Base plate for all stations of an assembly machine; 40 yearly. Datum: top face, front edge's middle; x right, y back, mm.

Frame below, 600x750: M8 at x±277.5, y122/692.

From below, M6:
- six pillars, pairs 24 apart, 5 mm dowel between: along y at (-48,170), (-48,335), (8,165); along x at (-163,375), (18,285), (123,285)
- columns x78/148, dowels x96/130, y224/344
- stand (10,109), (26,109)

From above:
- M6 (5,22), (5,42), (64,165), (222,165), (-88,527), (-88,685), (48,482), (48,640)
- M5 four, 53 circle round (160,58), first at 0°
- M4 (-182,8/38); x194/290, y392/476/560/644; x-270/-174, y562/646; x-252/-192, y199/345; x-50/10, y696.5/727.5
- M3 x-152.5/-127.5/-102.5/-77.5, y100/300

Openings: Ø40 at (52,84), (-228,148), (-175,163), (195,256), (125,520), (-150,470); Ø22 (160,58); 25x40 tube (-48,74).

Controls underneath: no chips. Press: 346 N between column and track. Maximum 60 kg.

Every station takes its height from this plate, so flatness comes first. It is S235, laser-cut from 16 mm plate and ground on both faces to 15 mm, then drilled in a jig and plated.

The threads and the 60 kg limit settle 15 mm. A blind M6 hole, with its drill point, goes 13.5 mm deep and leaves 1.5 mm closed, so no chips reach the controls through it. The press bends the plate with about 346 x 161 = 56 N·m; over a 200 mm strip that is 7 MPa. It weighs 52 kg.

The dowel holes are reamed to 4.98 mm, so the 5 mm dowels stay in the deck when a pillar comes off. They are 9 mm deep, for half a dowel.

The frame screws are countersunk and lie flush. The tube's opening has 0.6 mm of play all round. Left open, this slit would miss the need for no chips: it leads to the controls, and is up to 1.2 mm wide where the tube lies to one side. A 3 mm bead of silicone round the tube, laid from below once the deck is screwed down, closes it. The silicone is neutral-cure, as the acid from the common kind corrodes contacts. The bead is cut before the deck comes off, and laid anew afterwards. The outer edges are chamfered 0.4 mm for the hands that lift it.

The part in FreeCAD (millimetres):

```python
"""Deck."""

import FreeCAD as App
import Part
from FreeCAD import Vector
from math import cos, radians, sin

WIDTH = 600
DEPTH = 750
DECK_T = 15
TUBE = 45
EDGE_CHAMFER = 0.4  # on cut edges that a hand meets, where the piece is too large to be tumbled
TUBE_X = (WIDTH - TUBE) / 2
DECK_SCREW_Y = (122, 692)
TRACK_X = -48
PITCH, EXIT_Y = 30, 75
CLINCH_Y, CAP_Y, CORE_Y, ENTRY_Y = (EXIT_Y + n * PITCH for n in (2, 3, 7, 10))
PILLAR_SCREWS = 24
TRACK_PILLAR_Y = (170, 335)
DOWEL_LENGTH = 16
DOWEL_TIGHT = 4.98
SEPARATOR_STROKE = 40
SEPARATOR_PILLARS = (-115, -10)
PRESS_W = 36
STAND_T = 16
STAND_SCREWS = (10, 26)
ENGAGE = 10
CROSS_RAIL_X = -120
CROSS_RAIL_Y = (100, 300)
CROSS_RAIL = 95
DRIVER_X = (-91, -81)
TWIN_Y = 23
TWIN_RODS = 26
TWIN_SCREWS = (-60, 30)
BRACKET_SCREWS = [(5, 22), (5, 42)]
DROP_Y = 74
DROP_TUBE = (25, 40)
DROP_WALL = 1.5
TRAVERSE = 56
PICK_X = TRACK_X + TRAVERSE
BEAM_Y = (51, 67)
BEAM_SCREW_X = (70, 140)
COLUMN_DOWEL_X = (88, 122)
FEEDER_FOOT_SCREWS = (-73, 85)
CAP_FEEDER_X, SHELL_FEEDER_Y, CORE_FEEDER_Y = 137, 600, 555
POST_AT = (160, 58)
POST_HOLE = 22
COLLAR_SCREWS = 53
CONTROLLER_SCREWS = 96
CONTROLLERS_AT = [*[(242, 392 + 84 * n) for n in range(4)], *[(-222, 562 + 84 * n) for n in range(2)]]
MANIFOLD_AT = (-222, 272)
MANIFOLD_SCREWS = (60, 146)
JETS_AT = (-20, 712)
JET_SCREWS = (60, 31)
DECK_HOLES, DECK_HOLE_D = dict(front=(52, 84), left=(-228, 148), valves=(-175, 163), middle=(195, 256), right=(125, 520), rear=(-150, 470)), 40
THREAD_PITCH = {3: 0.5, 4: 0.7, 5: 0.8, 6: 1, 8: 1.25, 10: 1.5, 12: 1.75}
CLEARANCE = {3: 3.4, 4: 4.5, 5: 5.5, 6: 6.6, 8: 9, 10: 11, 12: 13.5}
FLAT_HEAD = 2.24  # ISO 10642: head over thread
GUIDE_12_PITCH = 25
SHELL_RAIL_X, CORE_RAIL_X = TRACK_X - SEPARATOR_STROKE, PICK_X + SEPARATOR_STROKE
TWIN_FACE = DRIVER_X[0] - 5 - TWIN_RODS
BEAM_MID = sum(BEAM_Y) / 2
STAND_Y = (CLINCH_Y - PRESS_W / 2 - STAND_T, CLINCH_Y - PRESS_W / 2)
DOWN = Vector(0, 0, -1)


def about(size, middle=0):
    return middle - size / 2, middle + size / 2


def grid(xs, ys, z):
    return [Vector(x, y, z) for x in xs for y in ys]


def polar(radius, angle, z=0):
    return Vector(radius * cos(radians(angle)), radius * sin(radians(angle)), z)


def spot(x, y, turn=0):
    return App.Placement(Vector(x, y, 0), App.Rotation(Vector(0, 0, 1), turn))


def moved(place, point):
    return place.multVec(Vector(*point))


def block(x, y, z, radius):
    """A box between two x, two y and two z, with round upright edges."""
    box = Part.makeBox(x[1] - x[0], y[1] - y[0], z[1] - z[0], Vector(x[0], y[0], z[0]))
    return box.makeFillet(radius, [e for e in box.Edges if e.BoundBox.ZLength > 1])


def rounds(d, points, length):
    return [Part.makeCylinder(d / 2, length, point, DOWN) for point in points]


def blind(d, points, depth, pitch=0):
    """Blind holes end in the drill's point; under a thread the drill goes 2.5 pitches further."""
    core, beyond = d - pitch, 2.5 * pitch
    holes = rounds(d, points, depth)
    if pitch:
        holes += rounds(core, [point + DOWN * depth for point in points], beyond)
    return holes + [Part.makeCone(core / 2, 0, 0.3 * core, point + DOWN * (depth + beyond), DOWN) for point in points]


def clear(m, points, depth):
    return rounds(CLEARANCE[m], points, depth)


def countersunk(m, points, depth):
    head = FLAT_HEAD * m
    return clear(m, points, depth) + [Part.makeCone(head / 2, 0, head / 2, point, DOWN) for point in points]


def tapped(m, points, depth):
    return blind(m, points, depth, THREAD_PITCH[m])


def reamed(d, points, depth):
    return blind(d, points, depth)


def rail_holes(pitch, length):
    """Places along a rail of its holes."""
    count = int((length - 10) // pitch) + 1
    return [(n - (count - 1) / 2) * pitch for n in range(count)]


def drop_section(play, at, length):
    x, y = [about(side + 2 * play, middle) for side, middle in zip(DROP_TUBE, at)]
    return block(x, y, (-length, 0), 2 * DROP_WALL + play)


ON_SHELL_SEPARATOR = spot(TRACK_X, ENTRY_Y)
ON_CORE_SEPARATOR = spot(PICK_X, CORE_Y, 180)
PILLAR_PLACES = [
    *[spot(TRACK_X, y) for y in TRACK_PILLAR_Y],
    spot(PICK_X, CAP_Y),
    ON_SHELL_SEPARATOR * spot(SEPARATOR_PILLARS[0], 0, 90),
    *[ON_CORE_SEPARATOR * spot(x, 0, 90) for x in SEPARATOR_PILLARS],
]
FEEDER_PLACES = dict(cap=spot(CAP_FEEDER_X, CAP_Y), shell=spot(SHELL_RAIL_X, SHELL_FEEDER_Y, 90), core=spot(CORE_RAIL_X, CORE_FEEDER_Y, 90))
COLUMN_Y = [y + BEAM_MID for y in (CAP_Y, CORE_Y)]
UNDER_DECK = [moved(place, (0, y, 0)) for place in PILLAR_PLACES for y in about(PILLAR_SCREWS)]
UNDER_COLUMNS = grid([PICK_X + x for x in BEAM_SCREW_X], COLUMN_Y, 0) + grid(STAND_SCREWS, [sum(STAND_Y) / 2], 0)
PILLAR_DOWELS = [moved(place, (0, 0, 0)) for place in PILLAR_PLACES]
COLUMN_DOWELS = grid([PICK_X + x for x in COLUMN_DOWEL_X], COLUMN_Y, 0)
CROSS_RAIL_AT = CROSS_RAIL_X + ENGAGE / 2
CROSS_RAIL_SCREWS = rail_holes(GUIDE_12_PITCH, CROSS_RAIL)
POST_SCREWS = [polar(COLLAR_SCREWS / 2, a) for a in range(0, 360, 90)]

part = block(about(WIDTH), (0, DEPTH), (-DECK_T, 0), 3)
part = part.makeChamfer(EDGE_CHAMFER, [e for e in part.Edges if e.BoundBox.ZLength < 1])

holes = rounds(DECK_HOLE_D, [Vector(*at, 0) for at in DECK_HOLES.values()], DECK_T)
holes += rounds(POST_HOLE, [Vector(*POST_AT, 0)], DECK_T)
holes.append(drop_section(0.6, (TRACK_X, DROP_Y), DECK_T))  # a bead of silicone from below seals the slit round the tube
holes += countersunk(8, grid(about(2 * TUBE_X), DECK_SCREW_Y, 0), DECK_T)
holes += clear(6, UNDER_DECK + UNDER_COLUMNS, DECK_T)
holes += reamed(DOWEL_TIGHT, PILLAR_DOWELS + COLUMN_DOWELS, DOWEL_LENGTH / 2 + 1)
holes += tapped(3, grid([CROSS_RAIL_AT + x for x in CROSS_RAIL_SCREWS], CROSS_RAIL_Y, 0), 7)
holes += tapped(4, grid([TWIN_FACE + TWIN_SCREWS[0]], about(TWIN_SCREWS[1], TWIN_Y), 0), 9)
holes += tapped(4, [Vector(x, y, 0) for at, y in CONTROLLERS_AT for x in about(CONTROLLER_SCREWS, at)], 9)
for screws, at in ((MANIFOLD_SCREWS, MANIFOLD_AT), (JET_SCREWS, JETS_AT)):
    holes += tapped(4, grid(*map(about, screws, at), 0), 9)
holes += tapped(5, [moved(spot(*POST_AT), point) for point in POST_SCREWS], 10)
holes += tapped(6, [Vector(*at, 0) for at in BRACKET_SCREWS] + [moved(place, (x, 0, 0)) for place in FEEDER_PLACES.values() for x in FEEDER_FOOT_SCREWS], 9.5)

result = part.cut(holes)
Part.show(result)
```
